Four feet carry a 26 kg battery unit that stands on a balcony floor or on the 24 mm pads of an extension battery, and must hold its underside 3 mm above either. They sit 150 mm left and right of the centre line, 55 and 195 mm behind the front, each in a round recess of the cast underside, 24.4 mm across at its floor and 1 mm deep, with an M4 thread 6.5 mm deep in the middle. Two hollows, 6.7 mm wide, cut the recess's floor in front of the screw and behind it, and leave 8.1 mm of metal between them. On an uneven floor two feet bear everything, 128 N each; they see rain, sun and −15 °C, must not slip or scratch tiles, and 200,000 are needed a year.

Rubber grips tiles and does not scratch them, and EPDM withstands sun, ozone and frost. But a screw that clamps rubber works loose as the rubber creeps. So the foot is moulded on to a steel washer, 12 mm across and 1 mm thick, that lies flush with its top. The rubber reaches round and under the washer but not over it, so the washer is coated with a bonding agent before moulding; without it the foot would drop off when the unit is lifted. The screw presses the washer on to the housing, metal on metal, and the rubber only carries weight.

The foot is 4 mm high: 1 mm sits in the recess, whose rim stops it from shearing off sideways, and 3 mm stands out. It is 24 mm across at the top, to match the extension's pads, and tapers to 22 mm at the floor, which also frees it from the mould.

An 8.6 mm well takes the screw's 7.6 mm button head, which ends 0.8 mm above the floor. About 270 mm² of rubber touch the ground, so the worst load gives 128 / 270 = 0.5 MPa.

CAD program (build123d, mm):

```python
"""Foot."""

import math
from build123d import *

BOTTOM = 3  # the feet lift the body
FOOT_D, FOOT_SEAT, FOOT_WELL, FOOT_WASHER = 24, 1, 8.6, (12, 4.3, 1)  # each screw clamps a moulded-in washer, ISO 7093


def outline(plane, corners, inset=0.0):
    """The face within corners (u, v, radius), moved inward by inset."""
    if sum(a[0] * b[1] - a[1] * b[0] for a, b in zip(corners, corners[1:] + corners[:1])) < 0:
        corners = corners[::-1]
    points, turns, edges = [Vector(c[0], c[1]) for c in corners], [], []
    for k, corner in enumerate(corners):
        a, b = (points[k] - points[k - 1]).normalized(), (points[(k + 1) % len(points)] - points[k]).normalized()
        half = math.atan2(a.cross(b).Z, a.dot(b)) / 2
        way, inward = math.copysign(1, half), Vector(-(a + b).Y, (a + b).X).normalized()
        tip = points[k] + inward * (inset / math.cos(half))
        r = max(corner[2] - way * inset, 0.3) if any(corner[2:]) else 0
        reach = r * abs(math.tan(half))
        turns.append((tip - a * reach, tip + inward * (way * r * (1 / math.cos(half) - 1)), tip + b * reach, r))
    for k, (start, middle, end, r) in enumerate(turns):
        if (start - turns[k - 1][2]).length > 1e-6:
            edges.append(Edge.make_line(turns[k - 1][2], start))
        if r:
            edges.append(Edge.make_three_point_arc(start, middle, end))
    return plane * Face(Wire(edges))


def turned(profile, mode=Mode.ADD):
    """Revolves (radius, z, corner radius) about z."""
    revolve(outline(Plane.XZ, profile), Axis.Z, mode=mode)


high, well, (d, _, thick) = BOTTOM + FOOT_SEAT, FOOT_WELL / 2, FOOT_WASHER
with BuildPart() as foot:
    turned([(well, 0), (FOOT_D / 2 - 1, 0, 1), (FOOT_D / 2, high), (d / 2, high), (d / 2, high - thick), (well - 0.3, high - thick)])

result = foot.part
```
